This housing stands still in a tailstock's Morse 2 socket while a pointed spindle turns inside it at up to 3,000 rpm. Positions run rearward from its front face.

- Sealed ball bearing 10 x 26 x 8, from 0 to 8 mm, pressed in by its outer ring.
- Shim, 16 mm across, 1 mm thick; then a thrust bearing, 24 mm across, 9 mm high, bearing on the housing at 18 mm.
- Drawn needle cup 12 x 8, from 24 to 32 mm; the spindle ends at 32.5 mm.
- Socket: ISO 296 Morse 2, 17.780 mm at the quill's mouth. With the quill retracted, an ejecting screw's tip stands 59.5 mm inside the mouth and should push the centre out by about 2 mm.

The point, 21.4 mm ahead of the face, carries 1,000 N thrust and 300 N sideways. Bearings must be greasable, and a worn spindle must be pushed out from behind. Fine dust. We build 3,000 a year.

The taper must survive many fittings, so the housing is 42CrMo4, turned, hardened to about 40 HRC, then ground on head, taper and bearing seats.

All bearing bores step down from the front, so they can be cut from one side: 25.985 mm for the ball bearing, 24.5 mm round the thrust bearing, 14 mm, then 11.985 mm for the needle cup. A relief at the front shoulder lets the ring seat squarely. The 33 mm head leaves 3.5 mm of wall round the front bearing.

The gauge line lies 31.5 mm back, so half of the needle cup sits in the shank's root and the overhang stays short. At the gauge line the side load gives 300 x 52.9 / 438 = 36 MPa.

The shank goes 56.5 mm in. A socket screw in its end, with a 5 mm head, brings it to 61.5 mm, where the ejecting screw pushes it 2 mm. In front of that M5 thread, bores of 4.2 and 6 mm lead to the bearings, for grease and for a pin to push the spindle out.

The part in CadQuery (millimetres):

```python
"""Centre housing."""

import cadquery as cq

MT2_GAUGE = 17.78
MT2_TAPER = 0.04995
OUTER_TIGHT = 0.015
CUP_TIGHT = 0.015
EDGE = 0.5  # broken edges
HEAD_D, HEAD_L, HEAD_BACK_D, HEAD_BACK_L = 33, 24.5, 28, 3.5
SHANK_OUT, SHANK_IN, SHANK_END_D, SHANK_END_L = 3.5, 56.5, 14, 5.5  # a short Morse 2 shank without tang: the standard one goes 64 in
GAUGE_Z = HEAD_L + HEAD_BACK_L + SHANK_OUT
HOUSING_L = GAUGE_Z + SHANK_IN
GREASE_BORE, GREASE_Z = 6, 66  # through the shank, to grease the bearings and to push the spindle out
PLUG_D = 5
PLUG_PITCH = 0.8
PLUG_TAP_DEPTH = 10
PLUG_SINK = 5.8
BEARING_D = 26
BEARING_W = 8
SHIM_T = 1
THRUST_D = 24
THRUST_H = 9
NEEDLE_D = 12
NEEDLE_L = 8
NEEDLE_Z = 24
FRONT_SEAT_D = BEARING_D - OUTER_TIGHT
TAIL_SEAT_D = NEEDLE_D - CUP_TIGHT
SEAT_RELIEF_D, SEAT_RELIEF_W, SEAT_RELIEF_Z = 26.4, 1.1, BEARING_W - 0.15  # at the ground shoulder on to which the outer ring is pressed
THRUST_ROOM = THRUST_D + 0.5
CUP_ROOM, CUP_ROOM_Z = NEEDLE_D + 2, NEEDLE_Z - 1  # its floor stops the mandrel that presses the needle cup in
THRUST_Z = BEARING_W + SHIM_T + THRUST_H
SPINDLE_TAIL_Z = NEEDLE_Z + NEEDLE_L + EDGE
TAIL_SEAT_Z = SPINDLE_TAIL_Z + 1.5


def morse(depth):
    """Diameter of the taper at a depth behind its gauge line."""
    return MT2_GAUGE - MT2_TAPER * depth


def turned(points):
    """The solid turned about Z from a profile of (diameter, height) points."""
    return cq.Workplane("XZ").polyline([(d / 2, z) for d, z in points]).close().revolve(360, (0, 0, 0), (0, 1, 0))


body = turned([
    (0, 0),
    (HEAD_D - 2 * EDGE, 0),
    (HEAD_D, EDGE),
    (HEAD_D, HEAD_L),
    (HEAD_BACK_D, HEAD_L + HEAD_BACK_L),
    (morse(-SHANK_OUT), GAUGE_Z - SHANK_OUT),  # Morse 2 shank
    (morse(SHANK_IN - SHANK_END_L), HOUSING_L - SHANK_END_L),
    (SHANK_END_D, HOUSING_L - SHANK_END_L),
    (SHANK_END_D, HOUSING_L - EDGE),
    (SHANK_END_D - 2 * EDGE, HOUSING_L),
    (0, HOUSING_L),
])

bore = turned([
    (0, 0),
    (FRONT_SEAT_D + 2 * EDGE, 0),
    (FRONT_SEAT_D, EDGE),
    (FRONT_SEAT_D, SEAT_RELIEF_Z - SEAT_RELIEF_W),
    (SEAT_RELIEF_D, SEAT_RELIEF_Z - SEAT_RELIEF_W),
    (SEAT_RELIEF_D, SEAT_RELIEF_Z),
    (FRONT_SEAT_D, SEAT_RELIEF_Z),
    (FRONT_SEAT_D, BEARING_W),
    (THRUST_ROOM, BEARING_W),
    (THRUST_ROOM, THRUST_Z),
    (CUP_ROOM, THRUST_Z),
    (CUP_ROOM, CUP_ROOM_Z),
    (TAIL_SEAT_D + 2 * EDGE, CUP_ROOM_Z),
    (TAIL_SEAT_D, CUP_ROOM_Z + EDGE),
    (TAIL_SEAT_D, TAIL_SEAT_Z),
    (TAIL_SEAT_D - 0.3, TAIL_SEAT_Z),  # the drills' points
    (GREASE_BORE, TAIL_SEAT_Z + 0.3 * (TAIL_SEAT_D - 0.3 - GREASE_BORE)),
    (GREASE_BORE, GREASE_Z),
    (0, GREASE_Z + 0.3 * GREASE_BORE),
])

housing = (
    body.cut(bore)
    .faces(">Z").workplane(origin=(0, 0, HOUSING_L))
    .hole(PLUG_D - PLUG_PITCH)
    .faces(">Z").workplane(origin=(0, 0, HOUSING_L))
    .cskHole(PLUG_D, PLUG_SINK, 60, PLUG_TAP_DEPTH)
)

result = housing
```
